Three openings in the cast base of a painting robot are closed by bolted plates, and each needs a seal. Inside, clean air is kept at least 50 Pa above the booth; a leak wastes air and can trip the pressure switch.

From the centre of an opening: the window is 160 × 68 with 12 mm corner radii. Round it is a milled face of 212 × 116. The plate is 208 × 112 with 8 mm corners and 6 mm thick. Four M6 screws stand on a rectangle of 188 × 80. Connector and cable positions allow 1.3 mm between face and plate once the screws are tight.

Solvent vapour reaches the outer edge only. The plates are opened now and then for service. 450 seals a year.

With 1.3 mm left between the faces, a solid 1.5 mm sheet would be squeezed by 13%. That would take up the milling marks, but only near the screws. Squeezing even soft solid NBR so far takes about 0.5 N/mm² where it can spread freely, or 10.5 N on each millimetre of a band 21 mm wide. Between two faces so wide and thin a band can hardly spread, and it pushes back many times harder. Under 10.5 N/mm alone, half of a 6 mm aluminium plate, a strip 56 mm wide, would bow 2.4 mm between screws 188 mm apart, and there is only 0.2 mm of squeeze to lose. Halfway along, the rubber would hardly be pressed, and the seal there would not be assured.

So the sheet is soft closed-cell NBR sponge, 2 mm thick, which gives way into its own cells. Squeezed by 35% to 1.3 mm, it pushes back with about 0.05 N/mm², or 1 N on each millimetre of the band. The plate then bows about 0.24 mm between the four screws, which leaves 0.46 of the 0.7 mm of squeeze halfway along. Sponge would not stop the screws at 1.3 mm, so a steel ring 12 mm across and 1.3 mm thick, with a 6.6 mm bore, goes round each of them. Four rings are packed with each gasket, whose holes are 12.5 mm across to take them. The long side is still where a leak would start, so the pressure test should look there first.

NBR is soft, cheap in sheet form and good enough where only an edge meets vapour.

The outline matches the plate, so a fitter can see at once that it lies right. The window is 1 mm larger all round than the casting's, 162 × 70, which keeps rubber out of the opening. This leaves bands 21 and 23 mm wide. The 12.5 mm holes keep 3.75 mm of rubber outside them, and the screws in their rings hold the gasket in place during assembly. It is cut flat in one stroke.

The model, in build123d:

```python
"""Port gasket."""

from collections import namedtuple
from build123d import *

PORT_PLATE = (208, 112)
PORT_WINDOW = (160, 68)
PORT_SCREWS = (188, 80)
GASKET = 2  # soft closed-cell NBR sponge, squeezed to 1.3
RING_HOLE = 12.5  # for the steel rings, 12 x 1.3, that stop the screws
PITCH = {3: 0.5, 4: 0.7, 5: 0.8, 6: 1, 8: 1.25, 10: 1.5, 12: 1.75, 16: 2, 20: 2.5}
TAP_DRILL = {3: 2.5, 4: 3.3, 5: 4.2, 6: 5, 8: 6.8, 10: 8.5, 12: 10.2, 16: 14, 20: 17.5}
HERE = Location()


def lift(z):
    return Pos(0, 0, z)


def corners(width, height):
    return [(x * width / 2, y * height / 2) for x, y in ((1, 1), (-1, 1), (-1, -1), (1, -1))]


def outline(points):
    """A sketch through points (x, y); a third number rounds that corner."""
    with BuildSketch() as sketch:
        Polygon(*(p[:2] for p in points), align=None)
        for x, y, radius in (p for p in points if len(p) > 2):
            fillet(sketch.vertices().sort_by_distance((x, y, 0))[0], radius)
    return sketch.sketch


def half(profile, at=HERE):
    """The sketch that is revolved for a turned profile."""
    return outline(profile).face().moved(at * Rot(90, 0, 0))


def raise_(sketch, low, high, at=HERE, mode=Mode.ADD, taper=0):
    """Extrudes a flat sketch from one height of a place to another."""
    extrude(sketch.moved(at * lift(low)), high - low, dir=Plane(at).z_dir, taper=taper, mode=mode)


def oblong(width, height, radius=0, grow=0):
    with BuildSketch() as sketch:
        if radius + grow:
            RectangleRounded(width + 2 * grow, height + 2 * grow, radius + grow)
        else:
            Rectangle(width, height)
    return sketch.sketch


def disc(d, spots=((0, 0),)):
    with BuildSketch() as sketch:
        with Locations(*spots):
            Circle(d / 2)
    return sketch.sketch


Holes = namedtuple("Holes", "kind at d depth through seat above lead core pitch", defaults=(True, None, 0, 0, 0, 0))  # above: stock on the face; core: the cast hole; pitch: of a fine thread


def on(face, spots):
    return tuple(face * (spot if isinstance(spot, Location) else Pos(*spot)) for spot in spots)


def drilled(face, spots, d, depth, through=True, above=0):
    return Holes("drilled", on(face, spots), d, depth, through, above=above)


def tap_depth(holes):
    return holes.depth + 3 * PITCH[holes.d]


def cut(*patterns):
    """Cuts patterns of holes and faces out of the piece that is being built."""
    for holes in patterns:
        low = -holes.depth - (0.4 if holes.through else 0)
        if isinstance(holes.d, tuple):
            tool = Solid.extrude(oblong(*holes.d).face().moved(lift(low)), (0, 0, holes.above - low))
        else:
            r = holes.d / 2
            if holes.kind == "sunk":
                mouth = [(holes.seat[0] / 2 + 0.2, 0.2), (r, r - holes.seat[0] / 2)]
            elif holes.seat:
                mouth = [(holes.seat[0] / 2, holes.above), (holes.seat[0] / 2, -holes.seat[1]), (r, -holes.seat[1])]
            elif holes.lead:
                mouth = [(r, holes.above), (r, 0)] * bool(holes.above) + [(r + holes.lead, 0), (r, -holes.lead)]
            else:
                mouth = [(r, holes.above or 0.2)]
            floor = [(r, low)]
            if holes.kind == "tapped" and not holes.through:
                floor += [(TAP_DRILL[holes.d] / 2, low), (TAP_DRILL[holes.d] / 2, -tap_depth(holes))]
            if holes.kind == "reamed" and not holes.through:
                floor += [(r - 0.125, low), (r - 0.125, low - 1)]
            tool = Solid.revolve(half([(0, mouth[0][1]), *mouth, *floor, (0, floor[-1][1])]), 360, Axis.Z)
        add([tool.moved(at) for at in holes.at], mode=Mode.SUBTRACT)


Plate = namedtuple("Plate", "shape thickness holes window low", defaults=((), None, 0))
PORT_SPOTS = corners(*PORT_SCREWS)
Hatch = namedtuple("Hatch", "face window spots")  # window: a diameter, or width, height and corner radius


def window(hatch, grow=0):
    return oblong(*hatch.window, grow) if isinstance(hatch.window, tuple) else disc(hatch.window + 2 * grow)


PORT = Hatch(HERE, (*PORT_WINDOW, 12), PORT_SPOTS)
PORT_GASKET = Plate(oblong(*PORT_PLATE, 8), GASKET, (drilled(lift(GASKET), PORT_SPOTS, RING_HOLE, GASKET),), window(PORT, 1))
plate = PORT_GASKET

with BuildPart() as part:
    raise_(plate.shape, 0, plate.thickness, lift(plate.low))
    if plate.window:
        raise_(plate.window, 0, plate.thickness, lift(plate.low), Mode.SUBTRACT)
    cut(*plate.holes)

result = part.part
```
